The belly cushion of a standing frame needs a skin round its foam. Seen along the steel bar that it sits on, with the bar's axis as datum, the foam reaches 38 mm toward the user, 72 mm away from the user, and 56 mm up and down; its corners are rounded to 25 mm on the user's side and 43 mm on the other. It is 294 mm long, and a 1 mm panel closes each end. The bar lies in a slot that opens downward at the datum. Therapists must be able to lift the cushion off the bar in order to change the frame's width. The skin rubs on clothing all day. Annual need: 200.

The foam has one section throughout, so the skin is a single straight band of 1 mm velour, cut flat and wrapped round. It is 296 mm wide, which covers the foam and both end panels, and about 381 mm long as fitted, before seam allowances.

The band must open where the bar leaves the foam, or the cushion can't be lifted off. So its two ends meet underneath, right below the bar, with 8 mm between them for the teeth of a zip. The zip runs the whole length and is of the open-end kind: the bar passes out through both ends of the cushion, so the two halves must part completely. There it is out of sight and can't press on the user.

This puts no joint along the face toward the belly or along the rounded edges, where a seam would rub. Only the seams to the end panels remain; they run round the cushion's two ends, on the user's side too, and stop at either side of the bar's slot underneath. The band follows the foam's corners, 26 and 44 mm on its outside, so it lies smooth without darts.

The model, in FreeCAD:

```python
"""Belly cover."""

import FreeCAD as App
import Part
from FreeCAD import Vector

CLOTH = 1
BELLY = (296, 114, 112, 44, 39)
CUSHION_R = 26
ZIP_GAP = 8
Z = Vector(0, 0, 1)


def cushion_outline(size, inset):
    """Corners and radii, seen along the bar, which lies at the origin."""
    _, height, depth, radius, reach = size
    near, far, top = reach - inset, reach - depth + inset, height / 2 - inset
    corners = [Vector(near, -top), Vector(near, top), Vector(far, top), Vector(far, -top)]
    return corners, [r - inset for r in (CUSHION_R, CUSHION_R, radius, radius)]


def rounded_face(corners, radii):
    """The face inside these corners, rounded with these radii."""
    arcs = []
    for i, (corner, r) in enumerate(zip(corners, radii)):
        to_previous = (corners[i - 1] - corner).normalize() * r
        to_next = (corners[(i + 1) % len(corners)] - corner).normalize() * r
        centre = corner + to_previous + to_next
        middle = centre + (corner - centre).normalize() * r
        arcs.append((corner + to_previous, middle, corner + to_next))

    edges = []
    for i, (start, middle, end) in enumerate(arcs):
        edges.append(Part.makeLine(arcs[i - 1][2], start))
        edges.append(Part.Arc(start, middle, end).toShape())
    return Part.Face(Part.Wire(edges))


size = BELLY

outside = rounded_face(*cushion_outline(size, 0)).extrude(Z * size[0])
inside = rounded_face(*cushion_outline(size, CLOTH)).extrude(Z * size[0])
zip_gap = Part.makeBox(ZIP_GAP, 2 * CLOTH, size[0], Vector(-ZIP_GAP / 2, -size[1] / 2 - CLOTH / 2, 0))

cover = outside.cut(inside).cut(zip_gap)

result = cover
Part.show(result)
```
